A robot pulls and pushes heavy drawers with a finger on the side of its gripper block. The drawer's front is 3 mm steel with a keyhole: a 12 mm hole with a 7.4 mm slot running down from it. The aluminium block has a plain 10 mm hole, 10 mm deep from its side face, then an M8 thread 15 mm deep. The gripper's open jaws stand out 109 mm from that face and mustn't touch the drawer. Pull and push reach about 400 N, and the robot will sometimes knock the finger sideways. It should be replaceable by hand tools. We build 50 robots a year, with one each.

The finger enters the hole, drops into the slot and hooks there, so it is a 10 mm pin with a neck. The neck is 7 mm in the 7.4 mm slot and 5 mm long for the 3 mm sheet. It starts 112 mm from the block, 3 mm beyond the open jaws. The tip ends at 124 mm with a chamfer to find the hole.

A sideways knock bends the pin most at the block. There a plain 9.96 mm shank sits 10 mm deep and takes the bending. It is about four times as strong as the 6.2 mm relief behind it, so the M8 thread only pulls.

It is turned from 42CrMo4, hardened and tempered, then zinc plated. A 3 mm cross hole at 90 mm takes a tommy bar.

The model, in FreeCAD:

```python
"""Drawer pin."""

import FreeCAD as App
import Part
from FreeCAD import Vector

X, Z = Vector(1, 0, 0), Vector(0, 0, 1)


def turned(profile):
    """Revolves corners (radius, z) about z."""
    points = [Vector(r, 0, z) for r, z in profile]
    face = Part.Face(Part.makePolygon(points + points[:1]))
    return face.revolve(Vector(0, 0, 0), Z, 360)


PIN_SPIGOT = 10
DRAWER_PIN = [(0, -23), (3.4, -23), (4, -22.4), (4, -PIN_SPIGOT), (4.98, -PIN_SPIGOT), (4.98, 0), (5, 3), (5, 122), (3.5, 124), (0, 124)]
PIN_GROOVES = [(6.2, -PIN_SPIGOT - 3, -PIN_SPIGOT), (7, 112, 117)]  # the thread's relief; the neck that hooks a drawer

pin = turned(DRAWER_PIN)
for d, start, end in PIN_GROOVES:
    pin = pin.cut(turned([(d / 2, start), (6, start), (6, end), (d / 2, end)]))
pin = pin.cut(Part.makeCylinder(3 / 2, 12, Vector(-6, 0, 90), X))  # for a tommy bar

result = pin
Part.show(result)
```
